Radio noise must not leave a server past the front of its drive tray, yet air must pass. This screen wraps the back of a plastic bezel. Datum: frame's front edge, centreline, tray underside.

- Bezel: back face at 20.5, wrapped part 1.0 to 26.0 high, sides at ±50.7. Air windows 2.9 to 20.7 high, between ribs at y −38, −20, −2.4, 15.2, 26.6 and 45.6. Two barbs below, 2.6 x 3.1 mm, at 16, ±22.8.
- Frame: plate underside at 26.24, with twelve openings 7.5 x 4.4 mm at 14.75, pitch 7.6; rails at ±53.05; feet outside ±32.3. Light guides on the left pass 7.4 to 10.1 and 16.9 to 20.6 high.
- Bay: roof at 27.3, floor at 0. Earth contacts on both, at most 10 mm apart in their rows, and onto the frame.
- Holes at most 7 mm in any direction; at least 600 mm² open.
- 200,000 a year.

Screen and springs can be one piece if the metal is springy, so this is stainless 301 strip, 0.15 mm thick, from a progressive die. Bend radii are at least six thicknesses.

Twelve arched fingers, 4 mm wide, rise through the plate's openings to 28.6 mm, so the roof presses them by 1.3 mm. Their front ends are free, and slits run down beside their roots into the panel, which makes them longer and softer. Nine narrower fingers between the feet press on the floor. With their lowest point at 0, level with the floor, they would touch it without pressing. So they are bent 6° further down where they leave the skirt, and stand 0.55 mm below the tray when free. Ten leaves touch the frame: four on plate and feet, three on each rail, clear of the light guides.

The holes fill the bezel's windows and avoid its ribs. The largest is 5 x 4.1 mm, or 6.1 mm corner to corner, and together they leave about 1,280 mm² open.

A skirt under the bezel has two windows for the barbs. The arched fingers must dip under the plate once in assembly, which strains them hard and needs a test.

The part in FreeCAD (millimetres):

```python
"""EMI shield."""

import FreeCAD as App
import Part
from FreeCAD import Vector
from math import ceil, cos, radians, sin, tan


def about(middle, size):
    return middle - size / 2, middle + size / 2


def turned(point, centre, angle):
    x, y = point[0] - centre[0], point[1] - centre[1]
    c, s = cos(radians(angle)), sin(radians(angle))
    return centre[0] + x * c - y * s, centre[1] + x * s + y * c


sheet = 0.76
seat_y = 51  # 102 clear for a drive 101.6 wide
seat_h = 2.05
wall_y = seat_y + seat_h
height = 27
mid = height / 2
finger_x = 14.75
finger_pitch = 7.6
fingers = [(finger_x, (k - 5.5) * finger_pitch) for k in range(12)]
wall = 1.6
pivot, rocker = (2.5, -43), (4.6, 35.3)
overtravel = 0.4
button_swing = 16
lever_rear = -1.5
stop_y, stop_t = -38, 2.4  # a rib of the bezel: its y and its thickness
arm_end = 25.8
arm_x, arm_tip, button_r = rocker[0] + wall / 2, 46.6, 0.5  # of the release button in the bezel, whose stops place two ribs
wire = 0.9
wind_r = 2.8
pocket_y = 49.3
bezel_back = 20.5
fit = 0.1
back_x, body_y, body_z = bezel_back - wall, pocket_y + wall, about(mid, height - 2 * (sheet + fit))
vent_z = (2.9, 20.7)
pressed_x, pressed_y = turned((arm_x - button_r, arm_tip - button_r), rocker, -button_swing)
ribs = [(pivot[0] + wind_r + wire / 2, stop_y, stop_t),  # the bezel's ribs, as (x of the front edge, y, thickness); this one stops the bezel's lever when open
        *[(back_x - wall, y, wall) for y in (-20, -2.4)],  # back the shield
        (*turned((lever_rear, 15.2), pivot, -overtravel), wall),  # stops the lever a little past shut
        (arm_x, arm_end + wall / 2, wall),  # stops the button at rest
        (pressed_x + button_r, pressed_y, wall)]  # stops the pressed button
vents = list(zip([-pocket_y + 0.2] + [y + t / 2 for _, y, t in ribs], [y - t / 2 for _, y, t in ribs]))
foil, foil_r, slit = 0.15, 0.9, 0.8
finger_w, finger_rise, finger_r, finger_slope = 4, 2.45, 2.8, 45
finger_tip, finger_foot = 0.75, 22.9  # the free end stays inside its opening, and slits free the root down into the panel
low_fingers, low_w = [k * finger_pitch for k in range(-4, 5)], 3  # between the feet, and between the fingers of a tray below
low_free = 6  # degrees by which they are bent down beyond the shape in which the floor holds them, so that they press on it
leaf_y, leaf_l, leaf_slope = 48, 5, 7  # four leaves press on top plate and feet
side_leaves, side_tip = [mid + z for z in (-9.3, 0, 9.3)], (13, wall_y + 0.4)  # three press on each rail, clear of the light guides
shield_y, skirt_y, skirt_x = leaf_y + finger_w / 2, leaf_y - finger_w / 2 - slit, 12.5
skirt_snaps, skirt_window = [(16, y) for y in (low_fingers[1], low_fingers[-2])], (2.8, 3.6)
shield_z = (body_z[0] + foil, body_z[1] - foil)
panel_x, skirt_z, flange_z, root_r = bezel_back + foil / 2, shield_z[0] - foil / 2, shield_z[1] + foil / 2, foil_r + foil / 2
peak = finger_rise + finger_r * (1 / cos(radians(finger_slope)) - 1)
knee_x, finger_root = finger_x + peak / tan(radians(finger_slope)), bezel_back - foil_r - 0.2
low_root = (skirt_x - 0.7, skirt_z)
shield_line = [turned((4.5, 0.85), low_root, low_free), (*turned((6.2, 0), low_root, low_free), 2), (*low_root, root_r),
               (panel_x, skirt_z, root_r), (panel_x, flange_z, root_r), (knee_x, flange_z, root_r),
               (finger_x, flange_z + peak, finger_r), (finger_x - (peak - finger_tip) / tan(radians(finger_slope)), flange_z + finger_tip)]
leaf_line = [(finger_root, flange_z), (knee_x, flange_z, root_r), (knee_x - leaf_l, flange_z + leaf_l * tan(radians(leaf_slope)))]
side_line = [(panel_x, shield_y), (panel_x, body_y + foil / 2, root_r), side_tip]  # as (x, y, radius)
hole_most, hole_web, hole_r = 5, 0.5, 0.4


def holes_across(low, high):
    """Fills a stretch with equal holes, as (middle, size)."""
    count = ceil((high - low + hole_web) / (hole_most + hole_web))
    pitch = (high - low + hole_web) / count
    return [(low + (k + 0.5) * pitch - hole_web / 2, pitch - hole_web) for k in range(count)]


hole_columns, hole_rows = [column for vent in vents for column in holes_across(*vent)], holes_across(*vent_z)  # every hole lies in a vent


def strip(points, thickness, offset):
    """The section of a strip along a middle line, whose inner corners have a radius as third number."""
    corners = [Vector(p[0], p[1], offset) for p in points]
    ways = [(b - a).normalize() for a, b in zip(corners, corners[1:])]
    line = [(corners[0], ways[0])]  # as (point, direction), three to each bend
    for corner, (_, _, r), u, v in zip(corners[1:-1], points[1:-1], ways, ways[1:]):
        half = u.getAngle(v) / 2
        line += [(corner - u * (r * tan(half)), u),
                 (corner + (v - u).normalize() * (r / cos(half) - r), (u + v).normalize()),
                 (corner + v * (r * tan(half)), v)]
    line.append((corners[-1], ways[-1]))
    left, right = [[Vector(p.x - d.y * side, p.y + d.x * side, offset) for p, d in line] for side in (thickness / 2, -thickness / 2)]
    right.reverse()

    section = []
    for side, other in ((left, right), (right, left)):
        last = side[0]
        for start, middle, end in zip(side[1::3], side[2::3], side[3::3]):
            section += [Part.LineSegment(last, start), Part.Arc(start, middle, end)]
            last = end
        section += [Part.LineSegment(last, side[-1]), Part.LineSegment(side[-1], other[0])]
    return Part.Face(Part.Wire([curve.toShape() for curve in section]))


def span(x, y, z):
    return Part.makeBox(x[1] - x[0], y[1] - y[0], z[1] - z[0], Vector(x[0], y[0], z[0]))


def rounded(block, axis, radius):
    """Rounds the edges of a block that run along an axis."""
    edges = [edge for edge in block.Edges if abs(edge.tangentAt(edge.FirstParameter).dot(axis)) > 0.99]
    return block.makeFillet(radius, edges)


x_axis, z_axis = Vector(1, 0, 0), Vector(0, 0, 1)

back = bezel_back + foil
outline = span((skirt_x, back), (-skirt_y, skirt_y), (0, mid))
outline = outline.fuse([span((finger_root, back), (-shield_y, shield_y), (0, height)),
                        *[span((0, back), about(y, low_w), (-1, mid)) for y in low_fingers]])
outline = outline.cut([span((0, back), about(y, finger_w + 2 * slit), (finger_foot, height)) for _, y in fingers])
outline = outline.fuse([span((0, back), about(y, finger_w), (mid, height + peak)) for _, y in fingers]).removeSplitter()
shield = strip(shield_line, foil, -shield_y).extrude(z_axis * (2 * shield_y))
shield = shield.rotated(Vector(), x_axis, 90).common(outline)

low_leaf_line = [(x, height - z, *radius) for x, z, *radius in leaf_line]
leaves = []
for way in (1, -1):
    for line in (leaf_line, low_leaf_line):
        leaf = strip(line, foil, way * leaf_y - finger_w / 2).extrude(z_axis * finger_w)
        leaves.append(leaf.rotated(Vector(), x_axis, 90))
    for z in side_leaves:
        line = [(x, way * y, *radius) for x, y, *radius in side_line]
        leaves.append(strip(line, foil, z - finger_w / 2).extrude(z_axis * finger_w))
shield = shield.fuse(leaves).removeSplitter()

holes = [rounded(span(about(panel_x, 2 * foil), about(y, wide), about(z, high)), x_axis, hole_r)
         for y, wide in hole_columns for z, high in hole_rows]
windows = [rounded(span(about(x, skirt_window[0]), about(y, skirt_window[1]), (0, shield_z[0])), z_axis, 2 * foil)
           for x, y in skirt_snaps]
shield = shield.cut(holes + windows).removeSplitter()

result = shield
Part.show(result)
```
